Under a light show quadcopter hangs a flat lamp, 74 mm across, with separate coloured emitters; its cover must blend them into one glowing body seen from below and from the side, and keep rain out. Take the plate that carries the lamp as datum, with the lamp's axis as centre. The plate has M2.5 threads at (±25, ±49) mm, for screws with 6 mm washers. A foam ring 2 mm thick and 3 mm wide, on a mean diameter of 100 mm, lies against it and seals when squeezed to 1.4 mm. The ground is 53 mm below the plate and comes up to 47 mm in a hard landing, when the cover mustn't touch it. 4,000 are made each year.

Even light wants depth between emitters and cover, but the landing allows 47 mm. The dome's lowest point is 46.5 mm below the plate: half an ellipsoid, 100 mm across and 44 mm deep, so that it also shines sideways.

Opal polycarbonate scatters the light and takes knocks. It is injection moulded with a 1.3 mm wall and filled from the crown, which keeps weld lines out of the lit surface.

The rim widens outward to 102.2 mm, to give the foam a broader land than the bare wall would. Four lugs, 7 mm wide and 2 mm thick, reach out to the screws. On each stands a 1.4 mm stop that meets the plate, so the foam is squeezed by 0.6 mm however hard the screw is turned, and the lug isn't bent.

The part in build123d (millimetres):

```python
"""Dome, the way up it hangs: z = 0 is the ground, the plate's underside is at z = 53, and the lamp's axis is the z axis."""

import math
from functools import cache
from build123d import *

CLEAR_M25 = 2.8
WASHER_D = 6
PLATE_Z = 53
DOME_D, DOME_Z, DOME_DEPTH, DOME_WALL = 100, 6.5, 44, 1.3
DOME_SCREWS, LUG_D, LUG_T = [(x, y) for x in (-25, 25) for y in (-49, 49)], 7, 2
GASKET_T, GASKET_W, GASKET_SQUEEZE = 2, 3, 0.6  # closed-cell foam
UP = (Align.CENTER, Align.CENTER, Align.MIN)
DOME_RIM = PLATE_Z - GASKET_T + GASKET_SQUEEZE


def dome_skin(inset):
    r, equator = DOME_D / 2 - inset, DOME_Z + DOME_DEPTH
    flange = 0 if inset else GASKET_W - DOME_WALL - 0.6
    with BuildPart() as skin:
        with BuildSketch(Plane.XZ):
            with BuildLine():
                bowl = EllipticalCenterArc((0, equator), r, DOME_DEPTH - inset, start_angle=270, arc_size=88)
                lip = [(r + flange, (bowl @ 1).Y + 2.2), (r + flange, DOME_RIM)] if flange else [(r + 0.1, DOME_RIM)]
                Polyline(bowl @ 1, *lip, (0, DOME_RIM), bowl @ 0)
            make_face()
        revolve()
    return skin.part


@cache
def make_dome():
    with BuildPart() as dome:
        add(dome_skin(0))
        with BuildSketch(Plane.XY.offset(DOME_RIM)):
            for x, y in DOME_SCREWS:
                with Locations((0.95 * x, 0.95 * y)):
                    SlotCenterToCenter(0.1 * math.hypot(x, y), LUG_D, rotation=math.degrees(math.atan2(y, x)))
        extrude(amount=-LUG_T)
        add(dome_skin(DOME_WALL), mode=Mode.SUBTRACT)
        with Locations(*[(x, y, DOME_RIM) for x, y in DOME_SCREWS]):
            Cylinder(WASHER_D / 2 + 0.2, PLATE_Z - DOME_RIM, align=UP)  # stops that set the gasket's squeeze
            Cylinder(CLEAR_M25 / 2, 3 * LUG_T, mode=Mode.SUBTRACT)
    return dome.part


result = make_dome()
```
